We need the anchor for an M10 × 1.5 right-hand clamping stud in a cast-iron machine table, 5,000 a year. It goes into the T-slot from above, where 35 mm of slot is open, and is turned by the stud until it is caught under both lips. Tightening drags it clockwise and must keep it caught.

Measured from the stud's axis, which stands upright on the slot's centreline, the throat walls are at 6.00 to 6.09 mm and the cavity walls at 9.5 to 10.5 mm. Measured from the underside of the lips, the cavity is 8 to 9 mm deep and the lips at least 11 mm thick. Lip edges may be sharp. The section across the slot follows DIN 508.

The stud pulls up with 20 kN, or 30 kN on proof, with 29 N m of thread torque. It is screwed in through the nut's full height, but stays clear of the slot's floor. Expect chips, coolant splashes and weekly oiling.

Passing the throat one way and filling the cavity the other calls for a rhombic neck on a longer foot. Flanks and stop faces are both 11.6 mm apart and meet at 55 degrees. That makes the nut 29.5 mm long, inside the 35 mm gap, with 72 mm² on the lips: 410 MPa on proof.

Left sharp, the neck's blunt corners would span 13.1 mm and jam, so they are rounded to 5.8 mm about the thread. The acute corners stay and stop the clockwise turn. A 0.1 mm root fits the play, and 2 mm chamfers under the foot clear chips.

Only 0.8 mm of wall is left beside the thread. Counting the thread's ridges, it sees about 770 MPa at 20 kN and 770 × 30 / 20 = 1,155 MPa on proof, so I use 42CrMo4, quenched and tempered to yield at 1,200 MPa or more, and proof-test the first ones. The nut is milled from 14 mm square bright bar in two set-ups, tapped before hardening, then blackened and oiled.

The part in CadQuery (millimetres):

```python
"""Nut. Stands on z = 0 about its thread, with its flanks along x."""

import cadquery as cq

SLOT_W = 12  # throat of the DIN 650 T-slot 12
NECK_W = SLOT_W - 0.4  # DIN 508 allows 0.3 to 0.6 under the throat; the flanks are as far apart
FOOT_W = 18  # DIN 508
FOOT_H = 7  # DIN 508
HEIGHT = 14  # DIN 508
NECK_H = HEIGHT - FOOT_H
FOOT_CHAMFER = 2
TURN = 55  # acute angle of the rhombus, and the turn from dropping in to the stop
SKEW = 90 - TURN
SWING_R = NECK_W / 2  # the neck's obtuse corners, rounded broadly to keep its play as it turns
ROOT_R = 0.1  # between neck and shoulder: within the neck's play, so that sharp lips seat flat
ROOT_LAND = 0.12  # carries that radius out to the flanks
EDGE_R = 0.3
THREAD_D = 10  # ISO metric M10-6H, for a DIN 6379 stud
SINK_D = 10.5
SINK_ANGLE = 90

# The neck: its obtuse corners are rounded about the thread, the acute ones stop the turn
neck = (
    cq.Sketch()
    .rect(2 * FOOT_W, NECK_W)
    .rect(2 * FOOT_W, NECK_W, angle=TURN, mode="i")
    .vertices("not (<X or >X)")
    .fillet(SWING_R)
    .reset()
    .vertices("<X or >X")
    .fillet(EDGE_R)
    .reset()
)
nut = (
    cq.Workplane("XY", origin=(0, 0, FOOT_H))
    .placeSketch(neck)
    .extrude(NECK_H)
    .faces(">Z")
    .edges()
    .fillet(EDGE_R)
)

# Its root blends into a base that lies within the foot
nut = nut.faces("<Z").wires().toPending().offset2D(ROOT_LAND).extrude(-2 * EDGE_R)
root = nut.faces("|Z").faces(">Z[-2]").val().innerWires()[0].Edges()
nut = nut.newObject(root).fillet(ROOT_R)

# The foot's section, run along the slot as the nut lies when it is locked
flanks = cq.Workplane("XY").box(2 * FOOT_W, NECK_W, 3 * HEIGHT)
foot = (
    cq.Workplane("XY")
    .box(FOOT_W, 2 * FOOT_W, FOOT_H, centered=(True, True, False))
    .edges("|Y and <Z")
    .chamfer(FOOT_CHAMFER)
    .rotate((0, 0, 0), (0, 0, 1), -SKEW)
    .intersect(flanks)
    .edges()
    .fillet(EDGE_R)
)

# Two flanks, between which the whole nut passes the throat
nut = nut.union(foot).intersect(flanks, clean=True)

# The thread runs through to a second countersink underneath
nut = (
    nut.faces(">Z")
    .workplane(origin=(0, 0, 0))
    .cskHole(THREAD_D, SINK_D, SINK_ANGLE)
    .faces("<Z")
    .workplane(origin=(0, 0, 0))
    .cskHole(THREAD_D, SINK_D, SINK_ANGLE)
)

result = nut
```
